The rim of a sheet-metal equipment box needs backing along its front and rear walls. Four pieces a year, two to a wall.

The wall is 2 mm aluminium sheet, 600 mm long. Take x from its middle and z down from its top edge. A soft foam seal lies on that edge and overhangs the wall's outside by 3 mm; the lid presses it down with its own rim, which is 2 mm sheet too and stands right over the wall. Hinges 34 mm wide sit on the front wall at x = 0 and ±248, and latches 36 mm wide on the rear wall at ±248. The piece fills the space between x = 0 and 248 on either side.

It is outdoors of the box, in dust, and is painted with it. The only load is the seal's pressure and knocks on the rim.

The seal overhangs by 3 mm, so the strip is 3 mm thick and lies flush with the top edge. Together with the sheet it makes a 5 mm wide seat, and the foam is no longer cut by a 2 mm edge from below. From above, the lid's 2 mm rim still presses into it; the strip doesn't change that.

It also keeps the rim straight between hinges. Where it is welded on, the wall is 5 mm thick instead of 2, and (5 / 2)³ makes it some 16 times stiffer against bowing. A height of 10 mm is enough for that.

The length is 210 mm, which leaves about 2 mm beside each hinge and 1 mm beside a latch. The rear wall has no latch in the middle but takes the same strip, so all four are alike.

Flat bar of 6061-T6 comes in this section and only needs sawing. It is welded to the wall before painting, so dust finds no gap behind it.

The part in OpenSCAD (millimetres):

```openscad
// Middle band. Its back lies on the wall at z = 0, with x along the wall, y up and z outward.
//
// The origin is the middle of its back: 124 to either side of the wall's middle, and 5 below the top edge.

$fn = 96;

hinge_x = [-248, 0, 248];
band = [3, 10];  // round the rim, broken at the hinges
band_gap = 38;

thick = band[0];
wide = band[1];
long = hinge_x[2] - band_gap;

translate([-long / 2, -wide / 2, 0])
    cube([long, wide, thick]);
```
